The nose window of an amphibious drone is pressed onto a sponge seal by turning clips, and the 2 mm nylon 6 hull wall behind the seal is too limp to stay flat, so the long edges above and below the opening need backing from inside. Take the line through an edge's two clip pivots, on the wall's inner face, as datum: the pivots lie 43 mm either side of the middle, the seal covers 6 to 12 mm from the line towards the opening, and the opening's edge, 146 mm long, is at 12. Each clip holds the window down with 14 N, about 9 mm from its pivot, and tips on a washer of 3.5 mm radius, so it pulls with 14 x (9 + 3.5) / 3.5 = 50 N on an M3 screw whose tip comes 5 mm past the inner face and needs a thread there, yet no water may pass along it into the hull; the wall can swell 1.3% or shrink 0.8%, and 200 are needed a year.

Backing that doesn't swell with the wall would shear its bond: 1.3% over 140 mm is 1.8 mm. So the rail is the same nylon 6, routed from 10 mm sheet and bonded over its whole face.

A rib 140 long, 4 wide and 10 deep lies 8 to 12 mm from the pivot line, behind the seal's inner part and flush with the opening. Its second moment is 4 x 10³ / 12 = 333 mm⁴, while a 12 mm strip of the wall has 8.

Two lugs, 8.4 mm wide, reach back from the rib to the pivots, with 3 mm blends where they join. Each has a blind hole, 4 mm in diameter and 7 deep, for a heat-set M3 insert. The screw tip stops 2 mm short of the bottom and 3 mm of nylon stays closed behind it, so water that follows the thread gets no further.

CAD program (OpenSCAD, mm):

```openscad
// Long clip rail.

$fn = 96;

SEAL_W = 6;
CLIP_OFFSET = 6;
DOME_CLIP_SPREAD = [43, 34];
CLIP_INSERT = [4, 5];
RAIL_L = [140, 116];
RAIL_W = 4;
RAIL_T = 10;
RAIL_R = 1;
LUG_R = 4.2;
LUG_BLEND = 3;
LUG_HOLE_DEPTH = 7;
length = RAIL_L[0];
spread = DOME_CLIP_SPREAD[0];

edge = CLIP_OFFSET + SEAL_W;
eps = 0.01;

module rounded_rectangle(x, y, r) {
    offset(r = r)
        square([x - 2 * r, y - 2 * r], center = true);
}

module lug() {
    circle(LUG_R);
    translate([-LUG_R, 0])
        square([2 * LUG_R, edge - RAIL_W / 2]);
}

module plan() {
    offset(r = -LUG_BLEND) offset(delta = LUG_BLEND) {
        translate([0, edge - RAIL_W / 2])
            rounded_rectangle(length, RAIL_W, RAIL_R);
        for (x = [-spread, spread])
            translate([x, 0])
                lug();
    }
}

difference() {
    translate([0, 0, -RAIL_T])
        linear_extrude(RAIL_T)
            plan();
    for (x = [-spread, spread])
        translate([x, 0, -LUG_HOLE_DEPTH])
            cylinder(h = LUG_HOLE_DEPTH + eps, r = CLIP_INSERT[0] / 2);
}
```
